The stile is the side bar of a HEPA filter's frame; a frame has two, so 4,000 a year. It fits between two rails that carry the filter. Measures in mm, outward from the bay's inner face and down from the gasket face.

- The rails' inner faces are 470 apart. Their lips, 6 wide, reach into the bay at both the gasket and the outlet face.
- A 3.5 × 16 tapping screw comes through each rail, 3 outward and 11 down, and must hold the corner.
- The frame is 45 deep, and its bars are 15 wide.
- A pleat pack 35 deep is potted against the stile with resin, which must not run out. A 0.8 mm screen lies at the outlet, about 4 from the pack.
- A foam gasket is stuck to the top face.
- Downstream air must meet nothing that sheds.

The rails do the carrying, so the stile needs no closed tube. I leave its outer side open, with returns of 4 and 14 mm, which saves metal and the hollow die a tube would need. It is extruded in 6063-T6 with 1.5 mm walls, sawn to 470, notched and anodised.

The corner screws need something to bite on at both ends. A screw port of 2.8 mm bore runs the whole length, 3 outward and 11 down. It costs no drilling or tapping, and a 1.5 mm slit keeps it open to the outside, so that it too needs no hollow die.

The inner web is unbroken, so the resin stays in. Two 3 mm ribs, 36 apart, locate the pack, and 6 mm lips hold the screen and widen the gasket's seat. Lips and ribs are cut back 6 mm at each end to make room for the rails' lips.

The model, in CadQuery:

```python
"""Filter stile."""

import cadquery as cq

FILTER, FILTER_D, FRAME_W, FRAME_LIP, WALL = 500, 45, 15, 6, 1.5
BACK_RETURN, FRONT_RETURN = 4, 14  # of the stiles
PORT_D = 2.8
PORT_U = 3
PORT_V = 11
PORT_SLIT = 1.5
BAY = FILTER - 2 * FRAME_W  # inside the frame's webs
PACK_D = 35
RIB_H, GROOVE = 3, PACK_D + 1  # two ribs hold the pack 4 off the screen, which bears a finger's 10 N before it touches


def frame_section(port, length):
    """The filter's extrusions: x runs outward from the web's inner face, y from the gasket to the outlet.

    A stile is open, with a screw port. A rail is a closed tube."""

    def bars(points, width, height):
        return (
            cq.Workplane("XY")
            .pushPoints(points)
            .rect(width, height, centered=False)
            .extrude(length / 2, both=True)
        )

    section = (
        bars([(0, 0)], FRAME_W, FILTER_D)
        .cut(bars([(WALL, WALL)], FRAME_W - 2 * WALL, FILTER_D - 2 * WALL))
        .union(bars([(-FRAME_LIP, 0), (-FRAME_LIP, FILTER_D - WALL)], FRAME_LIP, WALL))
        .union(bars([(-RIB_H, WALL), (-RIB_H, 2 * WALL + GROOVE)], RIB_H, WALL))
    )
    if port:
        screw_port = cq.Workplane("XY").center(PORT_U, PORT_V)
        section = (
            section
            .cut(bars([(WALL, BACK_RETURN)], FRAME_W, FILTER_D - BACK_RETURN - FRONT_RETURN))
            .union(screw_port.circle(PORT_D / 2 + WALL).extrude(length / 2, both=True))
            .cut(screw_port.circle(PORT_D / 2).extrude(length / 2, both=True))
            .cut(bars([(PORT_U, PORT_V - PORT_SLIT / 2)], PORT_D + WALL, PORT_SLIT))
        )
    return section


length = BAY
notch = FRAME_LIP
port = True

notches = (
    cq.Workplane("XY")
    .pushPoints([(-FRAME_LIP / 2, FILTER_D / 2, s * length / 2) for s in (-1, 1)])
    .box(FRAME_LIP, FILTER_D, 2 * notch)
)

result = frame_section(port, length).cut(notches)
```
